In an RF matching bay, a fan blows forward from the rear panel, but the outlet holes are in the side wall beside it. The baffle must send the air over the whole network first. It must also stop a wire pushed through the holes from reaching parts at 2.5 kV.

Datum, mm: x from the case's centreline, y from the front panel's face, z from the underside.

- Cover, which the baffle hangs from and lifts off with: underside z 130, M3 screws from above at x 172, y 165/267/369.
- Fan: side at x 194, front face y 383, z 14 to 94.
- Side wall: inner face x 218, top flange in to x 200. Its holes span y 262 to 378, z 36 to 100, 2,550 mm² in all.
- Network: starts at y 149; live plates reach x 186.
- Bulkhead: y 125. Rear panel: inner face y 408, with 2 mm flanges at top and bottom from y 390. Floor: z 5.

Yearly need: 300.

The baffle comes down with the cover through a 6 mm slot between the fan and the wall's flange. A single 2 mm sheet at x 196 to 198 leaves 2 mm on each side. It also stays 10 mm from the live plates.

The sheet is 240 mm long. Its rear edge overlaps the fan by 4 mm, so air can't blow straight from the fan's face to the holes. Its front edge at y 147 lies just ahead of the network. The air turns there through a 22 mm gap, 22 × 118 = 2,600 mm², about the area of the outlet holes.

The height of 118 mm covers every hole and leaves 7 mm over the floor, so the sheet can't hold the cover up. The top flange folds inwards, away from the wall's flange. It is 36 mm wide to reach the screw line, where three clinch nuts sit.

The sheet alone would let about half the air miss the front of the network: it leaves 7 × 240 = 1,680 mm² under it, and 21 × (34 + 7) = 860 mm² behind its rear edge, over and under the fan, against 2,600 mm² at the front. Both need soft self-extinguishing foam. The base's designer is asked for a strip 10 mm wide and 10 mm high on the floor, at x 194 to 204 and y 147 to 387, which the sheet presses down to 7 mm. The rear panel's designer is asked for blocks 25 mm deep at x 160 to 194, filling the 34 mm above the fan and the 7 mm below it. They start at x 160 because the fan's frame is round between its flanges, and air would pass shorter blocks through its open corners. The 2 mm that the sheet needs beside the fan stays open: 2 × 118 = 236 mm², or about 8% of the air.

It is aluminium 5052-H32, turret-punched and folded once, then tumbled and conversion-coated.

The model, in OpenSCAD:

```openscad
// Air baffle. Leads the fan's air forward over the network, and screens the vent from live parts.
// Drawn lying on its outer face, with the origin in that face's middle (x 198, y 267, z 71 in the case):
// here x points to the case's front, y up and z to the case's centreline.

$fn = 96;

CLINCH_HOLE = 4.2;
T = 2;     // sheet
BEND = 2;  // inside radius
BAFFLE_X = 198;
BAFFLE_Y = 267;
BAFFLE_L = 240;
BAFFLE_H = 118;
BAFFLE_FLANGE = 36;
COVER_BAFFLE = [for (k = [0:2]) [172, 165 + 102 * k]];  // cover screws, x and y in the case
eps = 0.01;

function arc(centre, r, from, to, steps = 24) =
    [for (i = [0:steps]) let (a = from + (to - from) * i / steps) centre + r * [cos(a), sin(a)]];

// A sheet of w x h outside with a flange bent up to +z along its north side.
module pan(w, h, depth, t = T, r = BEND) {
    centre = [h / 2 - t - r, t + r];
    rotate([90, 0, 90])
        linear_extrude(height = w, center = true)
            polygon(concat(
                [[-h / 2, 0]],
                arc(centre, t + r, -90, 0),
                [[h / 2, depth], [h / 2 - t, depth]],
                arc(centre, r, 0, -90),
                [[-h / 2, t]]
            ));
}

// Holes for the clinch nuts, through the flange.
module holes(spots, d) {
    for (p = spots)
        translate([BAFFLE_Y - p[1], BAFFLE_H / 2 - T - eps, BAFFLE_X - p[0]])
            rotate([-90, 0, 0])
                cylinder(d = d, h = T + 2 * eps);
}

difference() {
    pan(BAFFLE_L, BAFFLE_H, BAFFLE_FLANGE);
    holes(COVER_BAFFLE, CLINCH_HOLE);
}
```
